The roller brush of our washing robot is driven from inside its core. I need the coupling between gearmotor and brush. It should let the brush be pushed on blind and pulled off without tools.

Measure from the end face of the motor's tube, towards the brush:
- The motor's 12 mm shaft ends at 26 mm. Its 4 × 4 × 20 mm key lies between 4 and 24 mm.
- A 20 × 32 × 7 mm ball bearing sits in the tube, flush with its face. Its inner ring is 23.8 mm outside.
- The brush has a hexagon socket, 30.2 mm across flats, from 14 to 36 mm. A funnel opens from there to 42 mm diameter at 9 mm.

The core grows up to 1.6 mm towards the tube when warm and must slide freely. Torque is 4.3 N m, 5.5 at peak, at 300 r/min, with about 30 N across the hub. Water gets in. Yearly need: 300.

The socket calls for a hexagon, so I start from hexagon bar in 6061-T6 and turn the rest. The hexagon is 30 mm across flats, 0.2 mm under the socket, which lets the core slide as it grows. It reaches from 8 to 32 mm, so 4 mm stay free before the socket's floor. Its front 5 mm taper to 26 mm; with the funnel, the brush finds its way on unseen.

Behind it a 23 mm collar bears on the bearing's inner ring only, and a 20 mm journal presses into the ring. The brush's weight thus goes to the bearing close by. But it hangs about 25 mm ahead of that bearing, and a single ball bearing doesn't hold a hub in line, so the motor's shaft must: 30 N × 25 mm = 0.75 N m, or about 4 MPa in a 12 mm shaft, which it bears easily.

The bore is 12 mm with a broached keyway. At 5.5 N m the key pushes with 5.5 / 0.006 = 0.92 kN on about 1.5 × 16 mm, or 38 MPa, which the aluminium bears. Over the keyway the journal still has 2.2 mm of wall, and 1.95 mm at the keyway's corners. An M4 set screw through one flat keeps the hub from creeping along the shaft.

The model, in build123d:

```python
"""Drive hub."""

from functools import cache
from build123d import *

AHEAD = (1, 0, 0)
LEFT = (0, 1, 0)
UNDER = (Align.CENTER, Align.CENTER, Align.MAX)
LEAD = 0.5  # lead-in chamfer
TIGHT = 0.01
B6804 = (20, 32, 7)
KEY = {12: (4, 2.5, 7.8), 14: (5, 3, 9.3), 15: (5, 3, 9.8)}  # DIN 6885 by shaft: width, seat depth, keyway floor from the axis
DOG = 30
DOG_ENDS = (374, 398)
NOSE_Y = 406
BRUSH_KEY = (12, 32, 20)


def outline(points, plane=Plane.XY):
    """A closed sketch through (u, v) corners; a third number rounds that corner."""
    with BuildSketch(plane) as sketch:
        Polygon(*[p[:2] for p in points], align=None)
        for p in points:
            if len(p) > 2:
                fillet(sketch.vertices().sort_by_distance((p[0], p[1], 0))[0], p[2])
    return sketch.sketch


def turned(points):
    """The half section of a turned piece from (diameter, z) corners, to be revolved about z."""
    return outline([(d / 2, z) for d, z in points], Plane.XZ)


def facing(at, way, x=None):
    """A place at a point whose z axis looks that way."""
    z = Vector(way).normalized()
    x = Vector(x or (LEFT if abs(z.X) > 0.9 else AHEAD))
    return Location(Plane(origin=at, z_dir=z, x_dir=x - z * x.dot(z)))


def block(x0, y0, z0, x1, y1, z1, mode=Mode.ADD):
    """A box between two corners."""
    with Locations(((x0 + x1) / 2, (y0 + y1) / 2, (z0 + z1) / 2)):
        Box(abs(x1 - x0), abs(y1 - y0), abs(z1 - z0), mode=mode)


def holes(d, depth, *places):
    """Holes that go down from the places."""
    with Locations(*places):
        Cylinder(d / 2, depth, align=UNDER, mode=Mode.SUBTRACT)


def hexagon(across_flats, z=0):
    with BuildSketch(Plane.XY.offset(z)) as sketch:
        RegularPolygon(across_flats / 2, 6, major_radius=False)
    return sketch.sketch


def keyway(shaft, z0, z1):
    """A DIN 6885 keyway on the +x side of a bore along z."""
    width, _, floor = KEY[shaft]
    block(0, -width / 2, z0, floor, width / 2, z1, Mode.SUBTRACT)


DOG_SCREW = facing((0, DOG / 2, sum(DOG_ENDS) / 2 + 4), LEFT)


@cache
def make_drive_hub():
    """A pointed hexagon on the gearmotor's shaft, which runs in the tube's 6804; the brush's socket slips over it. z counts from the middle of the brush."""
    (start, end), journal, seat, bore = DOG_ENDS, B6804[0] + TIGHT, NOSE_Y + B6804[2], BRUSH_KEY[0]
    with BuildPart() as hub:
        revolve(turned([(bore + 2 * LEAD, start), (DOG - 4, start), (DOG + 6, start + 5), (DOG + 6, end), (23, end), (23, NOSE_Y), (journal, NOSE_Y), (journal, seat - LEAD),
                        (journal - 2 * LEAD, seat), (bore + 2 * LEAD, seat), (bore, seat - LEAD), (bore, start + LEAD)]), Axis.Z)
        extrude(hexagon(DOG, start), seat - start, mode=Mode.INTERSECT)
        keyway(bore, start, seat)
        holes(4, DOG / 2, DOG_SCREW)
    return hub.part


result = make_drive_hub()
```
